In a robot's wrist, a small shaft takes the bend drive from a mitre gear to a toothed pulley, at up to 3,500 rpm and 1.4 N m, reversing all the time. Distances along the shaft from the gear's apex:

- mitre gear, bore 8 mm with a 3 mm keyway, from 11 to 24 mm, set screw at 20
- two 688 bearings, bore 8 mm, at 24 to 29 and 61 to 66 mm
- a lip seal, 8 × 14 × 4 mm, at 29.5 to 33.5 mm, which keeps the gear's grease from the belt
- a loose guide sleeve, 66 to 73 mm
- pulley, bore 8 mm with a 3 mm keyway, from 73 to 90 mm, set screw at 86

In both hubs the set screw lies opposite the keyway. The gear end sits in grease. Yearly need: 400.

Every bore is 8 mm, so the shaft is one plain diameter, 79 mm long, from 11 to 90 mm. Shoulders would only prevent parts from sliding on, and the hubs and sleeve already space each other. It also lets the whole length be ground centreless in one pass, which gives both bearings the same fit.

At each hub there is a keyseat for a 3 × 3 × 10 mm key, and opposite it a flat, 0.5 mm deep and 5 long, for the set screw. The key takes the torque: 1.4 / 0.004 = 350 N on 7 × 1.2 mm of its side is 42 MPa. The screw only keeps the hub in place, and the flat stops its burr from jamming the hub on removal.

C45 is strong enough. Torsion in the plain shaft is only 14 MPa, but the weakest place is the gear's keyseat, where 5.7 mm is left between its floor and the flat. The teeth push with 1.4 / 0.0125 = 112 N, 10 mm beyond the keyseat's inner end. A round bar of 5.7 mm would bear 39 MPa in torsion and 62 MPa in bending there, together 91 MPa. Doubled for the notch that is about 180 MPa, and C45 stands some 250 MPa in reversal.

The seal's lip needs a track of at least 45 HRC, and would wear a groove in unhardened C45. So the shaft is induction hardened to 50 HRC from 28 to 35 mm, ahead of the grinding. That band ends 5.5 mm short of the gear's keyseat, whose corners could crack in the quench. The ends are chamfered 0.5 mm and the shaft is blackened.

The part in build123d (millimetres):

```python
"""Short cross shaft, along z from its gear end, which lies 11 mm from the gear's apex."""

import math
from types import SimpleNamespace as Sizes
from build123d import *

LEAD = -0.5  # lead-in chamfer: in an outline a third figure under 0 chamfers the corner, one over 0 rounds it


def face(origin, out, x=None):
    """The plane through origin that looks along the named axis."""
    way = {"+X": (1, 0, 0), "-X": (-1, 0, 0), "+Y": (0, 1, 0), "-Y": (0, -1, 0), "+Z": (0, 0, 1), "-Z": (0, 0, -1)}[out]
    return Plane(origin, x or ((0, 1, 0) if "X" in out else (1, 0, 0)), way)


FLAT = 0.5  # depth of a set screw's flat
PULLEY_HUB = 6
PULLEY_L = 16
SHAFT_D = 8
KEY = Sizes(shaft=SHAFT_D, key=3, length=10)
MITRE_FRONT = 11
MITRE_BACK = 24
MITRE_SCREW = 20
MITRE_KEY = (MITRE_FRONT + MITRE_BACK) / 2
CARTRIDGE_END = 66
INNER_PULLEY_Y = CARTRIDGE_END + 1
GUIDE_Y = INNER_PULLEY_Y + PULLEY_L
OUTER_PULLEY_Y = GUIDE_Y + 2 + PULLEY_L
BEND_PULLEY_Y = GUIDE_Y + PULLEY_HUB
SHORT_SHAFT, LONG_SHAFT = (Sizes(length=end + 1 - MITRE_FRONT, key=KEY, flats=(MITRE_SCREW - MITRE_FRONT, end - PULLEY_HUB / 2 - MITRE_FRONT),
                                 keys=(MITRE_KEY - MITRE_FRONT, end - PULLEY_L / 2 - MITRE_FRONT)) for end in (BEND_PULLEY_Y, OUTER_PULLEY_Y))
FLAT_W = 5


def outline(points):
    """A sketch through the points, with their corners rounded or chamfered."""
    with BuildSketch() as sketch:
        Polygon(*[p[:2] for p in points], align=None)
        for u, v, *size in points:
            if size:
                corner = sketch.vertices().sort_by_distance((u, v, 0))[0]
                fillet(corner, size[0]) if size[0] > 0 else chamfer(corner, -size[0])
    return sketch.sketch


def half_section(profile):
    """The sketch of a profile of (diameter, z)."""
    return outline([(d / 2, *rest) for d, *rest in profile])


def turn(profile, plane=Plane.XY, mode=Mode.ADD):
    """Revolves a profile about the plane's z."""
    return revolve(plane.location * Plane.XZ.location * half_section(profile), Axis(plane.origin, plane.z_dir), mode=mode)


def pad(sketch, plane, z0, z1, mode=Mode.ADD, taper=0):
    """Extrudes a sketch from z0 to z1 of the plane."""
    start = plane.offset(z0)
    return extrude(start.location * sketch, abs(z1 - z0), start.z_dir * math.copysign(1, z1 - z0), taper=taper, mode=mode)


def flats(d, heights, width=FLAT_W):
    """Flats for set screws on a shaft along z."""
    with Locations(*[(d / 2 - FLAT + 1, 0, z) for z in heights]):
        Box(2, d, width, mode=Mode.SUBTRACT)


def key_top(sizes):
    """From the axis to the back of a key (DIN 6885)."""
    return sizes.shaft / 2 + {3: 1.2, 5: 2, 6: 2.5}[sizes.key]


def key_shape(sizes, width):
    with BuildSketch() as shape:
        SlotOverall(sizes.length, width, rotation=90)
    return shape.sketch


def keyed(place, shaft):
    """Where the keys of a shaft lie."""
    return [place * face((shaft.key.key - key_top(shaft.key), 0, z), "-X").location for z in shaft.keys]


def flats_and_keyseats(shaft):
    flats(shaft.key.shaft, shaft.flats)
    for place in keyed(Pos(), shaft):
        pad(key_shape(shaft.key, shaft.key.key), Plane(place), 0, shaft.key.key, Mode.SUBTRACT)


def cross_shaft_profile(sizes, d=SHAFT_D):
    return [(0, 0), (d, 0, LEAD - (d - SHAFT_D) / 2), (d, sizes.length, LEAD - (d - SHAFT_D) / 2), (0, sizes.length)]


# Induction hardened to 50 HRC from z = 17 to 24, under the seal's lip, and then ground.
profile = cross_shaft_profile(SHORT_SHAFT)
sizes = SHORT_SHAFT

with BuildPart() as piece:
    turn(profile)
    flats_and_keyseats(sizes)

result = piece.part
```
